Needed: 50,000 rear end covers a year for a stepper motor. The cover closes the back, holds the rear bearing and anchors the tie screws. Datum: rear face of the stator z = 0, +z backwards, x towards the leads; sizes in mm.

- Stator bore 35, which centres the cover; the rotor inside it ends at z = -2
- Bearing 22 x 7 from z = -0.5 to 6.5, sliding, within 0.025 of the stator bore, 42 N across
- Behind it a wave washer, 0.55 high as fitted, and a shim ring 15 x 21 x 1; together they push with 30 N
- Coil ends, board and leads reach z = 7, from radius 18.4 out to an octagon 50 across flats
- Insulating film ring 0.25 thick, glued inside the cover behind them: bore 38.5, octagon 48.6 across flats
- Four M3 screws at (15.5, -25.1) and each quarter turn reach z = 9 and are tightened to 0.8 N m
- Rubber lead outlet on +x, slid in from the stator side: neck 9 wide, narrowing to 8.1 at z = 8.5; inner lip 11.5 wide, from x = 25.3 to 26.7, its outer face leaning in to 26.2 at z = 8.5
- Nothing beyond z = 16.5

The cover is 10.5 mm long and tapped right through, so the M3 screws hold in nearly 9 mm of aluminium. It is die-cast in A380, with 1° of draft outside and 3° inside.

One chucking cuts the stack face, a 35 mm spigot that enters the stator by 1 mm, and the 22.007 mm bearing seat, so bearing and bore share an axis. The seat's floor lies at 8.05 mm: 6.5 for the bearing, 0.55 for the washer and 1 for the shim. Its middle is cast 0.2 mm deeper, so the lathe faces only the ring under the shim.

The room for coils and board is 8.5 mm deep. That clears the tied leads by 1.5 mm, of which the insulating film takes 0.25, and leaves a 2 mm back. The notch for the outlet is open towards the stator, so the die forms it without a slide. Around it the wall is thinned to 26.7 mm from the axis for the rubber lip.

CAD program (FreeCAD, mm):

```python
"""Rear bell, with z = 0 on the rear face of the stator and +z to the back.

Only ROTOR_FRONT, ROTOR_REAR and SHAFT_END count from the motor's mounting face, 43.5 ahead of that, with +z to the front.
"""

import math
import FreeCAD as App
import Part
from FreeCAD import Vector

FRAME = 56.4
LENGTH = 54
BELL = 10.5  # length of each end bell
STACK = LENGTH - 2 * BELL
NOTCH = 18.9  # axis to the walls of the corner notches, which take an M5 cap head (ISO 4762) or nut (ISO 4032)
NOTCH_R = 4.6
LOBE_R = 2.5
TIE_AT = (15.5, 25.1)  # one of four tie screws, which stand as a pinwheel
TIE_D = 3
TIE_HOLE = 3.4
DRAFT_OUT = 1  # slight, so that the bells stay in line with the stack
DRAFT_IN = 3
STOCK = 0.4  # on faces that are turned
CAST_R = 0.8
LEAD_IN = 0.3
NOSE_R = 0.2  # root of turned shoulders
HOLLOW = 25.7  # axis to the flats of the octagonal room for the coil ends
HOLLOW_R = 4
REAR_HOLLOW_DEPTH = 8.5
SPIGOT_H = 1  # centres each bell in the stator bore, size on size
SPIGOT_RUNOUT = 0.3  # the spigot is turned so far past the stack face
HUB_POCKETS = 6
HUB_POCKET_AT = 14.3
HUB_POCKET_W = 2.6
HUB_POCKET_ARC = 40
HUB_POCKET_DEPTH = 7.5
SEAT_PLAY = 0.007  # the middle of H6: the outer rings slide
REAR_RELIEF_D = 14
REAR_RELIEF_DEPTH = 0.2
BACK_R = 0.5
BORE = 35
POLES = 8
CORE = 13.5  # length of each rotor core
MAGNET_T = 2.5
END_GAP = 0.5  # rotor to front spigot; twice this is left at the rear, and 0.3 with all lengths at their worst
CAST_HUB = BORE + 2 * LEAD_IN  # before the spigot is turned
POLE_ANGLE = 360 / POLES
ROTOR_FRONT = -BELL - SPIGOT_H - END_GAP
ROTOR_REAR = ROTOR_FRONT - 2 * CORE - MAGNET_T
BEARING_D = 22
BEARING_W = 7
REAR_SPACER = 1.5
WAVE_H = 0.55
SHIM_T = 1
SHAFT_END = ROTOR_REAR - REAR_SPACER - BEARING_W
REAR_SEAT = -SHAFT_END - BELL - STACK + WAVE_H + SHIM_T  # floor of the rear bearing seat
OUTLET_W = 11
OUTLET_NECK = 9
OUTLET_NECK_R = 2
OUTLET_WALL = 26.7  # the bell's wall is thinned to here for the inner lip
OUTLET_LIP = 25.3
OUTLET_LIP_W = 11.5


def slope(angle):
    return math.tan(math.radians(angle))


def polar(radius, angle):
    return Vector(radius * math.cos(math.radians(angle)), radius * math.sin(math.radians(angle)), 0)


def rounded_path(corners):
    """A closed wire of lines and arcs through corners (x, y, radius)."""
    points = [Vector(x, y, 0) for x, y, _ in corners]
    bends = []
    for i, (_, _, radius) in enumerate(corners):
        corner = points[i]
        if not radius:
            bends.append([corner])
            continue
        back = (points[i - 1] - corner).normalize()
        on = (points[(i + 1) % len(points)] - corner).normalize()
        half = back.getAngle(on) / 2
        reach = radius / math.tan(half)
        middle = corner + (back + on).normalize() * (radius / math.sin(half) - radius)
        bends.append([corner + back * reach, middle, corner + on * reach])
    edges = []
    for before, bend in zip(bends[-1:] + bends, bends):
        edges.append(Part.makeLine(before[-1], bend[0]))
        if len(bend) == 3:
            edges.append(Part.Arc(*bend).toShape())
    return Part.Wire(edges)


def rounded_face(corners):
    """A flat face through corners (x, y, radius)."""
    return Part.Face(rounded_path(corners))


def body_outline(inset=0):
    """The square with notched corners that the stack and both bells share."""
    across, lobe = FRAME / 2 - inset, NOTCH - inset
    quarter = [(across, -lobe, LOBE_R - inset), (across, lobe, LOBE_R - inset), (lobe, lobe, NOTCH_R + inset)]
    corners = []
    for _ in range(4):
        corners += quarter
        quarter = [(-y, x, r) for x, y, r in quarter]
    return rounded_path(corners)


def octagon(inset=0):
    radius = (HOLLOW - inset) / math.cos(math.radians(POLE_ANGLE / 2))
    corners = [polar(radius, (i + 0.5) * POLE_ANGLE) for i in range(POLES)]
    return rounded_path([(p.x, p.y, HOLLOW_R - inset) for p in corners])


def pocket_outline(inset=0):
    """A slot along an arc about the axis."""
    side, end = HUB_POCKET_W / 2 - inset, HUB_POCKET_ARC / 2
    outer, inner = HUB_POCKET_AT + side, HUB_POCKET_AT - side
    tip = polar(HUB_POCKET_AT, end) + polar(side, end + 90)
    tail = polar(HUB_POCKET_AT, -end) + polar(side, -end - 90)
    return Part.Wire([
        Part.Arc(polar(outer, -end), polar(outer, 0), polar(outer, end)).toShape(),
        Part.Arc(polar(outer, end), tip, polar(inner, end)).toShape(),
        Part.Arc(polar(inner, end), polar(inner, 0), polar(inner, -end)).toShape(),
        Part.Arc(polar(inner, -end), tail, polar(outer, -end)).toShape(),
    ])


def recess_outline(inset=0):
    """The recess for the inner lip of the lead outlet."""
    near, far = OUTLET_WALL - OUTLET_W / 2 + inset, OUTLET_WALL - inset
    side, radius = (OUTLET_LIP_W + 2) / 2 - inset, CAST_R - inset
    return rounded_path([(near, -side, radius), (far, -side, radius), (far, side, radius), (near, side, radius)])


def drafted(outline, start, end, angle):
    """An outline raised from z = start to end, its sides leaning in by the angle on the way."""
    low = outline(0).translated(Vector(0, 0, start))
    high = outline((end - start) * slope(angle)).translated(Vector(0, 0, end))
    return Part.makeLoft([low, high], True, True)


def round_top(shape, radius):
    """Fillet all edges that lie in the top face."""
    top = max(e.CenterOfMass.z for e in shape.Edges)
    return shape.makeFillet(radius, [e for e in shape.Edges if e.CenterOfMass.z > top - 0.001])


def tie_places():
    """The four tie screws, seen from the back."""
    first = Vector(TIE_AT[0], -TIE_AT[1], 0)
    return [App.Rotation(Vector(0, 0, 1), turn).multVec(first) for turn in range(0, 360, 90)]


def turned(points):
    """The ring that a half section (radius, z, corner radius) sweeps about z."""
    section = rounded_face(points).rotated(Vector(0, 0, 0), Vector(1, 0, 0), 90)
    return section.revolve(Vector(0, 0, 0), Vector(0, 0, 1), 360)


def bell_hollows(depth):
    """What the die cores out of both bells, from the stack face along +z: the room for the coil ends, and the hub's pockets."""
    top = -SPIGOT_H - STOCK
    hub = Part.makeCone(CAST_HUB / 2, CAST_HUB / 2 + (BELL - top) * slope(DRAFT_IN), BELL - top, Vector(0, 0, top))
    room = round_top(drafted(octagon, -STOCK, depth, DRAFT_IN).cut(hub), CAST_R)
    pocket = round_top(drafted(pocket_outline, top, top + HUB_POCKET_DEPTH, DRAFT_IN), CAST_R)
    pockets = [pocket.rotated(Vector(0, 0, 0), Vector(0, 0, 1), i * 360 / HUB_POCKETS) for i in range(HUB_POCKETS)]
    return room, pockets


def hub_end():
    """The end of the cast hub that stands above the wall."""
    return Part.makeCone(CAST_HUB / 2, CAST_HUB / 2 + SPIGOT_H * slope(DRAFT_IN), SPIGOT_H, Vector(0, 0, -SPIGOT_H - STOCK))


def cored_seat(depth):
    """The cored bearing seat, down to its cast floor."""
    top = -SPIGOT_H - STOCK
    mouth = BEARING_D / 2 - LEAD_IN
    return [(0, top, 0), (mouth, top, 0), (mouth - (depth - top) * slope(DRAFT_IN), depth, CAST_R)]


def register_cut(seat):
    """What the lathe takes off the inside in one chucking: stack face, spigot and bearing seat."""
    spigot, bore, top = BORE / 2, (BEARING_D + SEAT_PLAY) / 2, -SPIGOT_H
    clear = (HOLLOW + BORE / 2) / 2
    return turned([(0, top - 1, 0), (FRAME, top - 1, 0), (FRAME, 0, 0), (clear, 0, 0), (clear, SPIGOT_RUNOUT, 0),
                   (spigot, SPIGOT_RUNOUT, NOSE_R), (spigot, top + LEAD_IN, 0), (spigot - LEAD_IN, top, 0),
                   (bore + LEAD_IN, top, 0), (bore, top + LEAD_IN, 0), (bore, seat, NOSE_R), (0, seat, 0)])


def outlet_notch(start, end, depth=REAR_HOLLOW_DEPTH):
    """The notch in the rear bell's wall, and the neck of the outlet that fills it, from x = start to end."""
    top, bottom = OUTLET_NECK / 2, OUTLET_NECK / 2 - (depth + STOCK) * slope(DRAFT_IN)
    section = rounded_face([(-top, -STOCK, 0), (top, -STOCK, 0), (bottom, depth, OUTLET_NECK_R), (-bottom, depth, OUTLET_NECK_R)])
    section = section.rotated(Vector(0, 0, 0), Vector(1, 1, 1), 120)  # x to y, y to z
    return section.translated(Vector(start, 0, 0)).extrude(Vector(end - start, 0, 0))


def rear_casting():
    """The rear bell as it leaves the die, which parts at the stack face."""
    room, pockets = bell_hollows(REAR_HOLLOW_DEPTH)
    relief = REAR_SEAT + REAR_RELIEF_DEPTH
    casting = round_top(drafted(body_outline, -STOCK, BELL, DRAFT_OUT), BACK_R)
    casting = casting.cut(room).fuse(hub_end()).removeSplitter()
    for pocket in pockets:
        casting = casting.cut(pocket)
    casting = casting.cut(turned([*cored_seat(REAR_SEAT - STOCK), (REAR_RELIEF_D / 2, REAR_SEAT - STOCK, 0),
                                  (REAR_RELIEF_D / 2 - STOCK - REAR_RELIEF_DEPTH, relief, 0), (0, relief, 0)]))
    # recess and notch for the lead outlet
    casting = casting.cut(drafted(recess_outline, -STOCK, REAR_HOLLOW_DEPTH, DRAFT_IN)).removeSplitter()
    return casting.cut(outlet_notch(OUTLET_LIP, FRAME)).removeSplitter()


bell = rear_casting().cut(register_cut(REAR_SEAT))
for place in tie_places():
    bell = bell.cut(Part.makeCylinder(TIE_D / 2, BELL + 1, place))  # M3 through
    bell = bell.cut(Part.makeCone(TIE_HOLE / 2, 0, TIE_HOLE / 2, place))

result = bell.removeSplitter()
Part.show(result)
```
